- Job: carry a 72 mm rubber-tyred wheel on the shaft of a small gear motor. The wheel spins a soccer ball.
- Torque up to 0.2 N m; the ball presses with about 5 N.
- Measured from the gearbox's face along the shaft:
  - shaft 4 mm in diameter, 12 mm long, flatted to 3.5 mm from 4 mm outward;
  - the motor's mounting plate reaches out to 3 mm;
  - on the plate stand the heads of the motor's two M3 screws, 5.7 mm in diameter and 8.5 mm from the shaft's axis, which reach out to 4.65 mm;
  - the wheel has a hexagonal socket, 12.3 mm across flats, with its mouth at 18 mm and its floor at 23 mm. A 4 mm web follows, with a clearance hole for an M4 x 10 screw.
- The wheel's rim closes round the shaft from 6 mm outward, so the joint to the shaft must be tightened before the wheel goes on.
- Needed: five a year.

The wheel's socket asks for a 12 mm hexagon, and hexagon bar has that shape already. I saw the part from brass C360, which drills and taps cleanly, and leave the flats as drawn.

It is 18 mm long, from the socket's floor back to 2 mm short of the mounting plate. Its corners sweep over the motor's screw heads with 0.35 mm to spare, so set it no further in on the shaft. Five millimetres of hexagon sit in the wheel. At 0.2 N m each of the six corners pushes square to the socket's flat, with a lever of about 3.2 mm: 200 / (6 x 3.2) = 10.4 N, so that is ample.

One hole runs right through. The inner end is reamed to 4 mm and takes 7 mm of shaft; the outer end is threaded M4 for the wheel's screw, which enters 6 mm.

An M3 cross hole, 3.5 mm from the inner end, lies over the shaft's flat. The wall there is 4 mm, so a set screw 4 mm long ends below the face and does not foul the wheel.

The model, in CadQuery:

```python
"""Wheel adapter. z = 0 is its inner end, 5 mm out from the gearbox's face; z points outward."""

import math

import cadquery as cq

ADAPTER_AF = 12
ADAPTER_L = 18
ADAPTER_SET_Z = 3.5
SMALL_SHAFT = 4

adapter = (
    cq.Workplane("XY")
    .polygon(6, ADAPTER_AF / math.cos(math.pi / 6))
    .circle(SMALL_SHAFT / 2)  # reamed for the shaft at one end, M4 at the other
    .extrude(ADAPTER_L)
)
set_screw = (
    cq.Workplane("XZ", origin=(0, 0, ADAPTER_SET_Z))
    .circle(3 / 2)  # M3
    .extrude(-ADAPTER_AF)
)

result = adapter.cut(set_screw)
```
